The washable mop cloth of a floor robot needs a carrier between its pile and the turning plate.
- The plate is 130 mm across, flat, covered with hook tape and pierced with holes through which water drips. A hub of 38 mm stands in its centre.
- The pile is a ring, 41 mm inside and 129 mm outside at its base, sewn to this part.
- The owner pulls the cloth off by hand and puts it in the washing machine.
- The plate turns at 180 rpm, with up to 0.45 N m if the cloth catches.
- Its edge runs along skirting boards, which the plate must not scratch.
- Each robot has two, so 400,000 a year go into new robots.

Hook tape on the plate asks for loops on this side, so the carrier is loop cloth, 1.5 mm thick. It bends when it is peeled off, can be sewn and washed, and lets the water through to the pile.

The shape is a plain ring, cut from sheet on a steel-rule die. The hole is 39 mm, which slips over the 38 mm hub and centres the cloth by itself. The outside is 132 mm, so soft cloth stands 1 mm beyond the plate's hard edge all round, and there is a margin outside the pile for the seam.

Grip is no problem. A jam at 0.45 N m, at a mean radius of 47 mm, is 9.6 N of shear, spread over more than 10,000 mm² of cloth.

The model, in CadQuery:

```python
"""Pad backing. Loop cloth: it hooks onto the plate, and the pile is sewn to it."""

import cadquery as cq

PLATE_R = 65
HUB_R = 19
BACKING = (2 * PLATE_R + 2, 2 * HUB_R + 1)

result = cq.Workplane("XY").circle(BACKING[0] / 2).circle(BACKING[1] / 2).extrude(1.5)
```
